In the first stage of a servo gearmotor, this wheel takes the motor's torque to the bevel pinion shaft at 2.6 : 1. The motor's pinion has 15 right-handed teeth of module 1.25 at a helix angle of 20.4°, is 16 mm wide and lies 36 mm from the wheel's axis. With a spacer's face as datum, the wheel sits between 0 and 14 mm, where a locking plate and nut clamp it; the pinion covers −1 to 15 mm. The shaft there is 15.03 mm across, with a 5 × 5 × 14 mm key sunk 3 mm. It turns inside a 61 mm opening, in oil. Peak torque is 18 Nm at the pinion, reversing, and the wheel must come off again when the bearings behind it are changed. Plan for 2,000 a year.

The ratio and the 15-tooth pinion give 39 teeth, left-handed to mesh. The tip diameter is 54.5 mm, which clears the 61 mm opening by 3.25 mm all round. The face is 14 mm wide, so the wider pinion covers it even if it sits slightly off.

Teeth that reverse under load need a hard skin, so the wheel is 16MnCr5: turned, broached, hobbed and case-hardened. The bore is then ground to 15 mm for a press fit of 0.03 mm.

The peak on this shaft is 18 × 2.6 = 47 Nm. The fit gives about 190 MPa and carries roughly 85 Nm at a friction of 0.12; the key is a second path. Such a fit will not pull off by hand, and the wheel hides the bearings. Two M6 holes at a radius of 16.5 mm are meant for a puller, with about 5 mm of metal left below the tooth roots. In plain holes a puller's screws would find no hold, and drawing the wheel off takes about 2 × 85 / 0.015 = 11 kN. Shared by two, that is under 6 kN a screw, about half the 11.6 kN proof load of M6 in class 8.8. Both holes are drilled 5 mm, tapped right through before hardening and masked while the teeth are carburised.

CAD program (build123d, mm):

```python
"""Helical wheel."""

import math
from build123d import *

OFFSET = 36
CHAMFER = 0.5
WHEEL_W = 14
WHEEL_BORE = 15
PULLER_D = 5  # drilled for M6, tapped right through before hardening; the thread is not drawn
PULLER_R = 16.5
WHEEL_KEY = (5, 5, 14)
WHEEL_KEYWAY_TO = 9.8
HELICAL_MODULE, PINION_TEETH, WHEEL_TEETH, HELICAL_BACKLASH = 1.25, 15, 39, 0.05
HELIX = math.degrees(math.acos(HELICAL_MODULE * (PINION_TEETH + WHEEL_TEETH) / (2 * OFFSET)))


def polar(r, degrees):
    return r * math.cos(math.radians(degrees)), r * math.sin(math.radians(degrees))


LOW = (Align.CENTER, Align.CENTER, Align.MIN)


def half_section(points):
    """The sketch of a round piece's half section, from (radius, z) points."""
    with BuildSketch(Plane.XZ) as sketch:
        Polygon(*points, align=None)
    return sketch.sketch


def stepped(start, steps, bore=False, chamfer=CHAMFER):
    """The (radius, z) outline of diameters in a row, each given as (diameter, where it ends), with every free edge chamfered; a low step is a ramp."""
    inward = 1 if bore else -1
    points = []
    for k, (d, end) in enumerate(steps):
        r = d / 2
        shoulders = [(steps[n][0] - d) * inward / 2 if 0 <= n < len(steps) else chamfer for n in (k - 1, k + 1)]
        before, after = [high if high < chamfer + 0.2 else chamfer for high in shoulders]
        points += [(r + inward * before, start), (r, start + max(before, chamfer))] if before > 0 else [(r, start)]
        points += [(r, end - max(after, chamfer)), (r + inward * after, end)] if after > 0 else [(r, end)]
        start = end
    return [p for k, p in enumerate(points) if k == 0 or math.dist(p, points[k - 1]) > 1e-6]


def solid_section(outline):
    return half_section([(0, outline[0][1]), *outline, (0, outline[-1][1])])


def pitch_radius(teeth):
    return OFFSET * teeth / (PINION_TEETH + WHEEL_TEETH)


def helical_twist(teeth, length):
    return math.degrees(length * math.tan(math.radians(HELIX)) / pitch_radius(teeth))


def helical_teeth(teeth, width, hand):
    """A hobbed helical gear from z = 0, with a tooth on +x at that face."""
    r = pitch_radius(teeth)
    pressure = math.atan(math.tan(math.radians(20)) / math.cos(math.radians(HELIX)))
    base, root, tip = r * math.cos(pressure), r - 1.25 * HELICAL_MODULE, r + HELICAL_MODULE

    def half_tooth(radius):
        angle = math.acos(min(base / radius, 1))
        return math.degrees(math.pi / 2 / teeth - HELICAL_BACKLASH / 2 / r + math.tan(pressure) - pressure - math.tan(angle) + angle)

    start = max(base, root + 0.4)
    radii = [start + (tip - start) * k / 4 for k in range(5)]
    flank = [(root, half_tooth(start) + math.degrees(0.25 / root))] + [(radius, half_tooth(radius)) for radius in radii]
    with BuildSketch() as section:
        with BuildLine():
            for k in range(teeth):
                middle = 360 * k / teeth
                rise, fall = [[polar(radius, middle + side * half) for radius, half in flank] for side in (-1, 1)]
                Spline(*rise)
                ThreePointArc(rise[-1], polar(tip, middle), fall[-1])
                Spline(*fall[::-1])
                Line(fall[0], polar(root, middle + 360 / teeth - flank[0][1]))
        make_face()
    return Solid.extrude_linear_with_rotation(section.face(), (0, 0, 0), (0, 0, width), hand * helical_twist(teeth, width))


WHEEL_HOLE = stepped(0, [(WHEEL_BORE, WHEEL_W)], True)
PULLER_HOLES = [(0, -PULLER_R), (0, PULLER_R)]

teeth = helical_teeth(WHEEL_TEETH, WHEEL_W, -1)
with BuildPart() as wheel:
    add(teeth)
    revolve(solid_section(WHEEL_HOLE), Axis.Z, mode=Mode.SUBTRACT)
    Box(WHEEL_KEYWAY_TO, WHEEL_KEY[0], WHEEL_W, align=(Align.MIN, Align.CENTER, Align.MIN), mode=Mode.SUBTRACT)
    with Locations(*PULLER_HOLES):
        Cylinder(PULLER_D / 2, WHEEL_W, align=LOW, mode=Mode.SUBTRACT)

result = wheel.part
```
